- Thumb piece that locks garden snips shut. It slides 7 mm forward to lock and back to free, with 10 N or less, for either hand.
- Datum: pivot; u back along the slide's line, v across it toward the thumb, z sideways from the middle plane.
- Rail on the metal handle: flanks at z ±5.5, top at v 13.5, a shoulder below at v 5.7 and a rear wall at u 37.5. Each flank has a groove from v 10 to 12.3, down to z ±4.5. These are bare sizes; the coat adds 0.06 mm to each face.
- Cross pin: steel, 3 × 16 mm, at v 9.8; u 16 when free, u 9 when locked. The slider carries it. It runs in a 3.3 mm slot through the rail and on into one blade; the slot's ends stop it.
- Blades: each 2.8 mm thick, either side of z = 0. Ahead of u 12.5 they stand up to v 14.3 as far as u 9, and up to v 15.8 nearer the pivot. The locked slider reaches over their rear part.
- Detent: a 2.5 mm ball in the rail's top at u 25.5, z -2.1, pushed up with 2.7 N. It must hold both positions.
- Grit, sap, rain. 50,000 a year.

Acetal slides on a coated rail without grease, shrugs off wet and springs enough to grip a pin, so the slider is one injection moulding.

It straddles the rail like a saddle, 16 mm wide and about 23 mm long, and looks the same to either thumb. Running play is 0.25 mm to bare metal, 0.19 mm to the coat. A 7.5 mm rib inside each cheek runs in the rail's groove and keeps the rear from lifting. The front is held by the pin, pressed into 2.9 mm holes through both cheeks.

At the front the roof is cut away for 3.3 mm each side of the middle, which clears the blades when locked.

Under the roof, two 90° vee notches lie 7 mm apart. The ball drops 0.6 mm into one or the other. I expect 5 to 8 N at the thumb with the handles squeezed, to be tested with grit. Let go, their spring presses a blade on the locked pin with about 140 N (35 N at 36 mm from the pivot, against 9 mm), and a friction of 0.15 above and below the pin adds some 42 N. So squeeze before sliding the lock back: otherwise it misses the 10 N. During assembly a thin strip from behind must first hold the ball down until it stands no more than 1 mm out of the rail: the relaxed spring lifts its centre to v 15.25, above the mouth of the lead-in at v 14.95. The lead-in, at the slider's rear edge, then presses it down the rest of the way.

The crest rises to about v 20 and carries six cross ribs for a wet thumb. It is cored from below so that it does not sink as it cools.

The part in FreeCAD (millimetres):

```python
"""Lock slider."""

import math

import FreeCAD as App
import Part
from FreeCAD import Vector

PIN_D = 3
PIN_U = 16
PIN_V = 9.8
LOCK_TRAVEL = 7
RAIL_TOP = 13.5
GROOVE = (10, 12.3)
RECESS_Z, GROOVE_Z, SLIDER_PLAY = 5.5, 4.5, 0.25
SLIDER_HALF, SLIDER_END, RIB_LENGTH = 8, 35, 8  # width and ribs
SLIDER = [(12.2, 6, 3.7), (SLIDER_END, 6, 2), (SLIDER_END, 17, 2), (29, 18.2, 20), (23.7, 20.6, 2.5),
          (20.8, 18.1, 3), (17, 17.5, 2), (15.9, 13.9, 0.8), (12.2, 13.3, 3.2)]
THUMB_RIBS = [(19, 17.4), (20.3, 17.65), (26.6, 18.85), (28, 18.25), (29.4, 17.8), (30.8, 17.4)]
CREST_CORE = [(20.4, 13, 0), (26.9, 13, 0), (26.8, 17.2, 0.5), (23.7, 18.4, 1), (20.5, 15.8, 0.5)]
FINGER_ROOM, PIN_GRIP = (19.5, 14.6), 0.1
BALL_D = 2.5
DETENT_U = 25.5
DETENT_Z = -2.1
NOTCH_W, NOTCH_DEPTH, LEAD_IN = 2.4, 0.6, 1.2  # the ball drops into a vee of 90 degrees
BRIDGE = RAIL_TOP + SLIDER_PLAY
BALL_V = BRIDGE + NOTCH_DEPTH - BALL_D / 2
BLADE_T = 2.8

ORIGIN, UP = Vector(0, 0, 0), Vector(0, 0, 1)


def outline(corners, z=0, inset=0):
    """The wire through counterclockwise corners (x, y, radius) at height z, drawn in by inset."""
    bends = []
    for i, (x, y, radius) in enumerate(corners):
        corner = Vector(x, y, z)
        last, following = corners[i - 1], corners[(i + 1) % len(corners)]
        back = (Vector(last[0], last[1], z) - corner).normalize()
        ahead = (Vector(following[0], following[1], z) - corner).normalize()
        inward = (back + ahead).normalize()
        half = back.getAngle(ahead) / 2
        side = 1 if ahead.cross(back).z > 0 else -1  # -1 at a hollow corner
        corner = corner + inward * (side * inset / math.sin(half))
        if radius:
            radius -= side * inset
            reach = radius / math.tan(half)
            middle = corner + inward * (radius / math.sin(half) - radius)
            bends.append((corner + back * reach, middle, corner + ahead * reach))
        else:
            bends.append((corner, None, corner))
    edges = []
    for i, (start, middle, end) in enumerate(bends):
        edges.append(Part.LineSegment(bends[i - 1][2], start).toShape())
        if middle is not None:
            edges.append(Part.Arc(start, middle, end).toShape())
    return Part.Wire(edges)


def drafted(corners, height, angle):
    """An outline raised from z = 0, its walls leaning in by angle."""
    top = outline(corners, height, height * math.tan(math.radians(angle)))
    return Part.makeLoft([outline(corners), top], True, True)


def detent_vee(u, v, reach):
    """A square bar standing on its corner, as wide as the detent's notches."""
    z = DETENT_Z - NOTCH_W / 2
    points = [Vector(u + reach, v, z), Vector(u, v + reach, z), Vector(u - reach, v, z), Vector(u, v - reach, z)]
    return Part.Face(Part.makePolygon(points + points[:1])).extrude(Vector(0, 0, NOTCH_W))


def slider_room():
    """The slider's hollow, open below: the channel for the rail, room for the blades, cores in the crest, the detent's notches and lead-in."""
    cheek, finger = RECESS_Z + SLIDER_PLAY, BLADE_T + 0.5
    section = Part.makePolygon([
        Vector(0, -15, 0),
        Vector(0, -15, cheek + 0.4),
        Vector(0, BRIDGE, cheek),
        Vector(0, BRIDGE, 0),
        Vector(0, -15, 0),
    ])
    room = Part.Face(section).extrude(Vector(SLIDER_END + 2, 0, 0))
    room = room.fuse(Part.makeBox(FINGER_ROOM[0], FINGER_ROOM[1], finger))
    room = room.fuse(room.mirror(ORIGIN, UP))
    # a groove along the whole roof: the slider goes on from the front, over the blade on the +z side, which stands higher than the rail
    room = room.fuse(Part.makeBox(SLIDER_END + 2, FINGER_ROOM[1], finger + 0.4, Vector(0, 0, -0.4)))
    for way in (1, -1):
        core = Part.Face(outline(CREST_CORE, DETENT_Z + way * NOTCH_W / 2))
        room = room.fuse(core.extrude(Vector(0, 0, way * (cheek - 0.3 - NOTCH_W / 2) - DETENT_Z)))
    notches = [detent_vee(u, BALL_V, BALL_D / math.sqrt(2)) for u in (DETENT_U, DETENT_U + LOCK_TRAVEL)]
    lead_in = detent_vee(SLIDER_END, BRIDGE, LEAD_IN)
    return room.multiFuse(notches + [lead_in]).removeSplitter()


rib_height = SLIDER_HALF - 1.5
thumb_ribs = [
    Part.makeCone(0.6, 0.6 - rib_height * math.tan(math.radians(1)), rib_height, Vector(x, y, 0))
    for x, y in THUMB_RIBS
]

slider = drafted(SLIDER, SLIDER_HALF, 1)
top_face = max(slider.Faces, key=lambda face: face.CenterOfMass.z)
slider = slider.makeFillet(0.9, top_face.Edges)
slider = slider.multiFuse(thumb_ribs)
slider = slider.fuse(slider.mirror(ORIGIN, UP)).removeSplitter()
slider = slider.cut(slider_room())

# guide ribs
guide_ribs = [
    Part.makeBox(
        RIB_LENGTH - 0.5,
        GROOVE[1] - GROOVE[0] - 2 * SLIDER_PLAY,
        1.5,
        Vector(SLIDER_END - RIB_LENGTH, GROOVE[0] + SLIDER_PLAY, way * (GROOVE_Z + SLIDER_PLAY + 1.5 / 2) - 1.5 / 2),
    )
    for way in (1, -1)
]
pin_hole = Part.makeCylinder((PIN_D - PIN_GRIP) / 2, 2 * (SLIDER_HALF + 1), Vector(PIN_U, PIN_V, -SLIDER_HALF - 1))

result = slider.multiFuse(guide_ribs).cut(pin_hole).removeSplitter()
Part.show(result)
```
